Guide for a robot's slide-in battery. Two are fixed on each side wall of the battery bay.

- The walls are 104 mm apart; the pack is 96 mm wide, weighs 2.7 kg and has a plastic case.
- The pack should slide in by hand without catching, and have no more than about 0.5 mm of play on each side afterwards.
- Along the sliding direction there is 78 mm of wall between the bay's front and its rear edge. Two M2 threads lie 50 mm apart, 14 and 64 mm from the front.
- M2 × 6 cap screws, with heads 2 mm high, hold it. Nothing may scratch the pack.
- The battery is changed daily; a worn guide should be replaceable.
- Yearly need: 1,200.

Between wall and pack there are (104 - 96) / 2 = 4 mm. A rail 3.7 mm thick fills that to within 0.3 mm a side, loose enough to slide and close enough to guide.

It is a strip 74 mm long and 12 mm wide, printed from PA12 powder and left unpainted, because nylon slides well on the plastic case and paint would rub off. Printing also needs no tool for so small a piece.

Both ends slope from 1.5 mm up to full height over 6 mm, so the pack's front edge rides up instead of catching. With both ends alike, the rail fits either wall and either way round.

The screw heads bear 1.4 mm above the wall in counterbores. Being 2 mm high, they end 0.3 mm below the sliding face and can't touch the pack.

CAD program (CadQuery, mm):

```python
"""Battery rail. Its back is z = 0 and it runs along x; x = 0 is midway between its screws, 39 mm from the bay's front"""

import cadquery as cq

CLEAR = {2: 2.4, 2.5: 2.9, 3: 3.4, 4: 4.5, 5: 5.5, 6: 6.6}  # ISO 273
SINK = {2: 4.3, 2.5: 5.1, 3: 5.9, 4: 7.4, 5: 9.2, 6: 11}  # counterbores
RAIL_SCREWS = (8, 58)  # counted from 6 mm behind the bay's front; only their distance apart is used here
RAIL_T = 3.7

half = (RAIL_SCREWS[1] - RAIL_SCREWS[0]) / 2
part = (
    cq.Workplane("XZ")
    .polyline([(-37, 0), (37, 0), (37, 1.5), (31, RAIL_T), (-31, RAIL_T), (-37, 1.5)])
    .close()
    .extrude(6, both=True)
    .faces(">Z")
    .workplane(origin=(0, 0, 0))
    .pushPoints([(-half, 0), (half, 0)])
    .cboreHole(CLEAR[2], SINK[2], RAIL_T - 1.4)
)

result = part
```
